- Connects the back faces of two varistor discs to neutral on a circuit board. It carries surges only, up to 10 kA (8/20 µs) from either disc.
- Datum: centre of the board's face; x, y, depth in mm.
- Discs: 20 across, 2.5 thick, centres x ±10.8, depth 13.5, back faces at y 9.75. This part is soldered to them.
- On each front face sits a 17 mm electrode, whose 4 mm neck crosses the rim 5 mm outward of the disc's middle. Keep at least 3.5 mm over the rim between opposite metal.
- Carrier plate, 2.5 thick, against the board: slot 16.2 x 0.8 at (0, 10).
- Board, 1.6 thick: slot 5.6 x 0.8 at (0, 10), for soldering.
- An insulating partition at x 0 reaches up to depth 2.5, and nothing may cross it below that.
- Dry, closed chamber. 50,000 a year.

One flat blank can do the whole job, so it is cut from 0.5 mm copper in a compound die, then deburred and tinned for soldering.

Two 17 mm rounds cover the discs and leave 1.5 mm of bare rim. Their 4 mm necks rise 5 mm inward of each disc's middle, away from the electrodes' necks. The path over the rim is then 1.5 + 2.5 = 4 mm; necks opposite each other would leave only 2.5 mm.

The necks meet in a bridge 15.6 mm long and 1.8 mm high, sunk in the carrier's slot at depth 0.4 to 2.2 mm. It passes the partition with 0.3 mm to spare. Its 0.9 mm² is the smallest section, and a 10 kA surge of about 1,400 A²s warms it by some 9 K.

A 5 mm blade goes through the board and stands 1 mm out for solder. A 3 mm hole in each round lets solder be fed to the disc.

The part in build123d (millimetres):

```python
"""Neutral plate. The origin lies midway between the disc centres, in the middle of the plate's thickness:
x 0, y 10, depth 13.5 from the brief's datum. z points toward the board."""

from build123d import *

POLE_X = 10.8
DISC_Z = -13.5
PLATE_D, PLATE_T, PLATE_R, FEED_HOLE = 17, 0.5, 0.6, 3
NEUTRAL_BLADE = 5
PHASE_BLADE = 4
PIN_END = 2.6
NECK_SHIFT = 5  # the phase leaves a disc outward of its middle and neutral inward, so that they cross its rim far apart
BRIDGE_W, BRIDGE_H, BRIDGE_Z = 2 * (POLE_X - NECK_SHIFT) + PHASE_BLADE, 1.8, -1.3  # neutral passes the partition sunk in the carrier
PEG_X = 11.8
PEG_Y = 9.6
LED_X = 19.4
LED_Y = -9.4
SIDES = (1, -1)
POLES, PEGS, LAMPS = ([(side * x, y) for side in SIDES] for x, y in ((POLE_X, 0), (PEG_X, PEG_Y), (LED_X, LED_Y)))
FROM_EDGE = (Align.CENTER, Align.MIN)

with BuildPart() as plate:
    with BuildSketch(Plane.XZ) as outline:
        with Locations(POLES):
            Circle(PLATE_D / 2)
        with GridLocations(BRIDGE_W - PHASE_BLADE, 0, 2, 1):
            Rectangle(PHASE_BLADE, BRIDGE_Z - DISC_Z, align=FROM_EDGE)
        with Locations((0, BRIDGE_Z - DISC_Z)):
            Rectangle(BRIDGE_W, BRIDGE_H)
            Rectangle(NEUTRAL_BLADE, PIN_END - BRIDGE_Z, align=FROM_EDGE)
        fillet(outline.vertices().filter_by_position(Axis.Y, PLATE_R, PLATE_D), PLATE_R)
        with Locations(POLES):  # solder is fed through these
            Circle(FEED_HOLE / 2, mode=Mode.SUBTRACT)
    extrude(amount=PLATE_T / 2, both=True)

result = plate.part
```
